A steel disc hangs under a bracket on a press handle, and this part hangs it there. 1,500 a year.

From the top down, on one axis: the bracket, 4.76 mm thick with a 13 mm hole; a rubber sleeve, 12 mm bore and 15 mm long, to be squeezed to 13 mm; an M10 washer, 2 mm thick; and the disc, 9 mm thick and threaded M10 through. Below the disc is a magnet that it must lie flat on, so the disc needs to rock slightly, and nothing may stick out of its lower face.

For transport an M5 x 45 cap screw goes down through the middle of everything, at least 8 mm into the magnet, whose face is flush with the disc's. Its head rests on this part.

In use the part is pulled with 420 N, and with 1,670 N if the handle is torn off the magnet.

The sleeve's squeeze has to come out right without measuring, so I make a shoulder screw that bottoms on the washer. The 12 mm shoulder is 17.76 mm long: 4.76 mm of bracket plus 13 mm of squeezed rubber. In the bracket's 13 mm hole it has 0.5 mm all round, which lets the disc rock.

Below it, 10 mm of M10 stud passes the washer and 8 mm of the disc, and ends 1 mm short of the lower face. A 5.5 mm bore takes the transit screw. With a 6 mm head on top, an M5 x 45 screw reaches 10 mm into the magnet.

The weakest section is the 8 mm relief between shoulder and thread: 26.5 mm² round the bore, so 1,670 N gives 63 MPa. The head is a 17 mm hexagon, wide enough to bear beyond the 13 mm hole. It is turned from hexagonal 11SMnPb30 bar, so the flats need no milling, and zinc plated.

The part in CadQuery (millimetres):

```python
"""Armature screw."""

import cadquery as cq

PLATE = 4.76
MAGNET_H = 35
BLOCK_Z = 219
BLOCK_H = 12
MAGNET_Z = BLOCK_Z + BLOCK_H / 2 + MAGNET_H
ARMATURE_T = 9
BUFFER_Z = MAGNET_Z + ARMATURE_T + 2  # the armature rocks on a rubber buffer, so that it lies flat on the poles
HOLLOW_AF, HOLLOW_HEAD, HOLLOW_D, HOLLOW_STUD, HOLLOW_BORE = 17, 6, 12, 10, 5.5  # the armature's screw, bored for the transit screw
CONTACT_Z = 284

HOLLOW_L = CONTACT_Z + PLATE - BUFFER_Z

tip = -HOLLOW_L - HOLLOW_STUD
shank = (
    cq.Workplane("XZ")
    .polyline([
        (0, 0),
        (HOLLOW_D / 2, 0),
        (HOLLOW_D / 2, -HOLLOW_L),
        (4, -HOLLOW_L),
        (4, -HOLLOW_L - 2.5),
        (5, -HOLLOW_L - 2.5),
        (5, tip + 1),
        (4, tip),
        (0, tip),
    ])
    .close()
    .revolve(360, (0, 0, 0), (0, 1, 0))
)
screw = (
    cq.Workplane("XY")
    .polygon(6, HOLLOW_AF, circumscribed=True)
    .extrude(HOLLOW_HEAD)
    .rotate((0, 0, 0), (0, 0, 1), 30)
    .union(shank)
    .faces(">Z")
    .workplane(origin=(0, 0, 0))
    .hole(HOLLOW_BORE)
)

result = screw
```
